A small air cylinder pushes this tip across a carton conveyor to hold back the first carton of a row. 40 are needed a year.

Datum: the shoulder on the cylinder's rod, with the rod horizontal and square to the belt.
- The rod is 12 mm in diameter and ends in an M10 thread 22 mm long beyond the shoulder.
- Rod out: the carton's near side lies 10 mm ahead of the shoulder. The tip should overlap the carton's leading face by at least 35 mm.
- Rod in: the near side lies 60 mm ahead, and the carton must pass freely.
- The moving belt is 24 mm below the rod's axis, and a guide rail 24 mm above it.
- Cartons push sideways with up to 130 N, and slide along the tip as it withdraws. Printed board must not be scuffed.

The tip rubs on printed board each time it withdraws, so it is acetal: smooth, and unaffected by damp. For 40 a year it is turned from bar; a mould would never pay.

Length follows from the two rod positions. It must be under 60 mm to clear passing cartons and over 45 mm to overlap them by 35. At 55 mm it clears by 5 mm and overlaps by 45.

Its 30 mm diameter leaves 9 mm to the belt and 9 mm to the rail. Being round, it needs no setting about the rod's axis.

The M10 thread is 23 mm deep, 1 mm more than the rod's, so the tip seats on the shoulder. With 130 N in the middle of the overlap, 32 mm from the shoulder, the bending stress there is under 2 MPa. Chamfers of 2 mm keep the ends from catching the board.

CAD program (FreeCAD, mm):

```python
"""Gate finger, drawn standing: z = 0 is the face on the rod's shoulder, and z runs along the rod, out over the belt."""

import FreeCAD as App
import Part
from FreeCAD import Vector

PITCH = {10: 1.5}

GATE_FINGER = (30, 55)
ROUND_THREAD = 22


def tapped(shape, d, depth):
    """A blind thread up from z = 0, with the tap drill three pitches deeper."""
    pitch = PITCH[d]
    shape = shape.cut(Part.makeCylinder(d / 2, depth))
    return shape.cut(Part.makeCylinder(tap_drill(d, pitch) / 2, depth + 3 * pitch))


def tap_drill(d, pitch):
    return round(d - pitch + 0.01, 1)


def stop_head(d, length):
    head = Part.makeCylinder(d / 2, length)
    rims = [e for e in head.Edges if isinstance(e.Curve, Part.Circle)]
    head = head.makeChamfer(2, rims)
    return tapped(head, 10, ROUND_THREAD + 1)


result = stop_head(*GATE_FINGER)
Part.show(result)
```
